At each end of a fuse's ceramic core we need a part that gathers three silver ribbons and passes their 100 A to the contact cap. Use one design for both ends.

Datum is the core's end face. The core has a 31 mm hub, a 22 mm bore and six ribs, 5 mm thick and 46 mm across, at 60° spacing. The ribbons, 3 mm wide, arrive in three gaps 120° apart, 20.25 mm from the axis and about 10 mm below the datum.

The contact has a 42 mm bore. It is straight from nominally 11.5 mm above the datum and free up to 39 mm. Core length varies, so both figures shift by up to 7.7 mm either way. Welding is done through the contact's open end, and sand must pass afterwards.

At one end a 19 mm housing passes through on the axis. At the other, a 0.5 mm wire must be welded about 10 mm from the axis. That makes 40,000 a year.

One stamping in 1 mm copper does all of it, silvered so that the spot welds are silver on silver. A ring of 36 x 25 mm lies on the core's end and leaves the bore open.

Three tabs, 15.5 mm wide, bend down 16 mm between the ribs. They key the ring, and their outer faces lie 20.25 mm from the axis, so a ribbon lands flat on each.

Six legs, 7 mm wide, stand up in pairs midway between the tabs and reach into the contact's bore. Together they have 42 mm², or 2.4 A/mm². At 30 mm they stay below the 39 mm limit even when a long core lowers it to 31.3 mm, and with a short core they still overlap the bore by more than 10 mm. Sand runs between them.

A 6 mm tag rises 20 mm with its inner face 10 mm from the axis. It takes the wire at one end and clears the housing by 0.5 mm at the other.

The model, in CadQuery:

```python
"""Core terminal. Ring on the core's end: tabs key between the ribs and take the elements, legs reach into the contact, and a tag takes the wire."""

from math import copysign, cos, pi, sqrt
import cadquery as cq

contact_d = 45
cap_t = 1.5
core_d = 46
hub_d = 31
ribs = 6
rib_t = 5
elements = 3
tip_r, rib_angle = rib_t / 2, 360 / ribs
tip_at = core_d / 2 - tip_r
span_at = tip_at * cos(pi / ribs) + tip_r
plate_t, plate_d, plate_hole, plate_r = 1, 36, 25, 1
tab_w, tab_l, leg_w, leg_l, leg_spread = 15.5, 16, 7, 30, 15
tag_w, tag_l, tag_at, tag_angle = 6, 20, 10, 270  # the tag for the 0.5 mm wire
leg_at = sqrt((contact_d / 2 - cap_t) ** 2 - (leg_w / 2) ** 2)
tab_angles = [k * 360 / elements for k in range(elements)]
leg_angles = [a + rib_angle + side * leg_spread for a in tab_angles for side in (-1, 1)]


def arm(width, reach, start, end):
    """A strip that runs along the plate to reach, then bends to end."""
    out, up = copysign(1, reach - hub_d / 2), copysign(1, end)
    bend = plate_r + plate_t
    bend_x, bend_z = reach - out * bend, start + up * bend
    return (
        cq.Workplane("XZ")
        .moveTo(hub_d / 2, start)
        .lineTo(bend_x, start)
        .tangentArcPoint((reach, bend_z), relative=False)
        .lineTo(reach, end)
        .lineTo(reach - out * plate_t, end)
        .lineTo(reach - out * plate_t, bend_z)
        .tangentArcPoint((bend_x, start + up * plate_t), relative=False)
        .lineTo(hub_d / 2, start + up * plate_t)
        .close()
        .extrude(width / 2, both=True)
    )


arms = [*[(a, tab_w, span_at, plate_t, -tab_l) for a in tab_angles], *[(a, leg_w, leg_at, 0, leg_l) for a in leg_angles],
        (tag_angle, tag_w, tag_at, 0, tag_l)]
terminal = cq.Workplane("XY").circle(plate_d / 2).circle(plate_hole / 2).extrude(plate_t)
for angle, width, reach, start, end in arms:
    terminal = terminal.union(arm(width, reach, start, end).rotate((0, 0, 0), (0, 0, 1), angle))

result = terminal
```
